A floor-cleaning robot rests its front on one swivel caster, and this part carries the caster below the frame. Measured from the floor on the swivel axis, the caster's top plate ends at 128 mm and the flat underside of the steel frame plate lies at 262 mm. The caster's plate is 100 mm long, 85 wide and 3 thick, with four 9 mm holes at 80 x 60 mm for M8 x 12 screws driven from below. Braking loads it with up to 1,700 N, which may act 38 mm off the swivel axis in any direction. A pump begins 80 mm to one side of the axis. The place is wet with dirty water; 120 are needed a year.

I have to bridge 134 mm of height with a flat seat below and a broad joint above. A block would be heavy, and four posts would need a plate anyway. One strip of 8 mm S235, laser cut and bent to a U, does both: its floor takes the caster and its two rims are welded to the frame plate.

It is 108 mm long, 4 more than the caster's plate at each end, and 152 wide, which leaves 4 to the pump. The pump's foot lies flat on the frame plate, so on that side the rim is welded from inside: a bead outside could fill the 4 mm and keep the foot off its seat. The walls stand 136 apart. The floor bends most with the load midway between them: 1,700 x 136 / 4 = 57.8 N m. Spread over the whole strip less two holes, 92 mm or 981 mm³, that makes 59 MPa. But the load may also sit 38 mm toward one end, 16 from the edge. If only the 32 mm evenly about it carry, or 341 mm³, the stress is 169 MPa, still below the 235 at which S235 yields.

The M8 threads are cut straight into the floor. The screws reach 9 mm past the caster's plate and so fill all 8 of it. Powder coating keeps the water off.

The model, in CadQuery:

```python
"""Caster bracket."""

import cadquery as cq

FRAME_TOP = 268
PLATE = 6
UNDER = FRAME_TOP - PLATE
BEND = {2: 2, 3: 3, 4: 4, 6: 8, 8: 10}  # inside radius by thickness
BRACKET_T = 8


def channel(half, floor, rim, t, length):
    """A U whose inside is 2 x half wide; floor is its outside."""
    outside = (
        cq.Workplane("XY", origin=(0, 0, floor))
        .box(length, 2 * (half + t), rim - floor, centered=(True, True, False))
        .faces("<Z").edges("|X").fillet(BEND[t] + t)
    )
    inside = (
        cq.Workplane("XY", origin=(0, 0, floor + t))
        .box(length, 2 * half, rim - floor - t, centered=(True, True, False))
        .faces("<Z").edges("|X").fillet(BEND[t])
    )
    return outside.cut(inside)


CASTER_H = 128  # total height, floor to plate top
CASTER_HX = 80  # bolt holes apart, along the plate's length
CASTER_HY = 60  # bolt holes apart, along its width

bracket = channel(68, CASTER_H, UNDER, BRACKET_T, 108)
holes = (
    cq.Workplane("XY", origin=(0, 0, CASTER_H))
    .rarray(CASTER_HX, CASTER_HY, 2, 2)
    .circle(8 / 2)
    .extrude(BRACKET_T)
)

result = bracket.cut(holes)
```
